- Two identical joints in a pair of locking pliers need this rivet, so 100,000 are used a year.
- Both joints sit in a steel channel with 2 mm walls, 11 mm wide outside and 7 mm inside. Measured from the outer face of the first wall, that wall has a 5 mm hole from 0 to 2 mm, and the second a 6 mm hole from 9 to 11 mm.
- In one joint a jaw 6.7 mm thick turns on the rivet; in the other a 4 mm link, centred by two loose rings. Their bores are 6 mm.
- Each joint carries 5 kN across the rivet while clamped, and turns through up to about 50° when the tool opens.
- Both must still turn freely after the rivet is set.
- It shows on the outside, in damp and grit.

Setting a plain rivet would squeeze the channel onto the moving piece. I step this one: a 5.85 mm shank, then a 4.9 mm tail. The shoulder stops on the inside of the first wall, so the setting force goes into that wall alone and the 7 mm gap stays open.

The link joint bends the rivet most. With 5 kN on the middle 4 mm and supports at the wall centres, the moment is 2,500 × 3.5 = 8,750 N·mm, or about 445 MPa in the shank. So it is cold-headed from 23MnB4 boron steel and hardened in the middle only; the tail stays soft enough to form its head.

Both heads are low domes, 8 mm across and 2.4 mm high, with no edge to catch the hand. Nickel plating is ductile, but it can't follow the tail all the way: the rim of the set head spreads from 4.9 to 8 mm, by 63%, and nickel stretches by some 30% at best. Fine cracks there can let rust start in the damp, so the set head is oiled with the joint, after setting and in use.

CAD program (CadQuery, mm):

```python
"""Toggle rivet."""

import cadquery as cq

PLAY = 0.1  # comes off the tail, so that it slips into its hole
HANDLE_W = 11
SHEET = 2
RIVET_HOLE, RIVET_TAIL, RIVET_PLAY, RIVET_HEAD = 6, 5, 0.15, (8, 2.4)


def dome(d, height):
    radius = ((d / 2) ** 2 + height**2) / (2 * height)
    return (
        cq.Workplane("XZ")
        .moveTo(0, height)
        .radiusArc((d / 2, 0), radius)
        .lineTo(0, 0)
        .close()
        .revolve(360, (0, 0, 0), (0, 1, 0))
    )


shank = (
    cq.Workplane("XY")
    .workplane(offset=SHEET)
    .circle((RIVET_HOLE - RIVET_PLAY) / 2)
    .extrude(HANDLE_W - SHEET)
)
tail = cq.Workplane("XY").circle((RIVET_TAIL - PLAY) / 2).extrude(SHEET)

rivet = (
    dome(*RIVET_HEAD)
    .translate((0, 0, HANDLE_W))
    .union(shank)
    .union(tail)
    .union(dome(*RIVET_HEAD).rotate((0, 0, 0), (1, 0, 0), 180))  # the set head
)

result = rivet
```
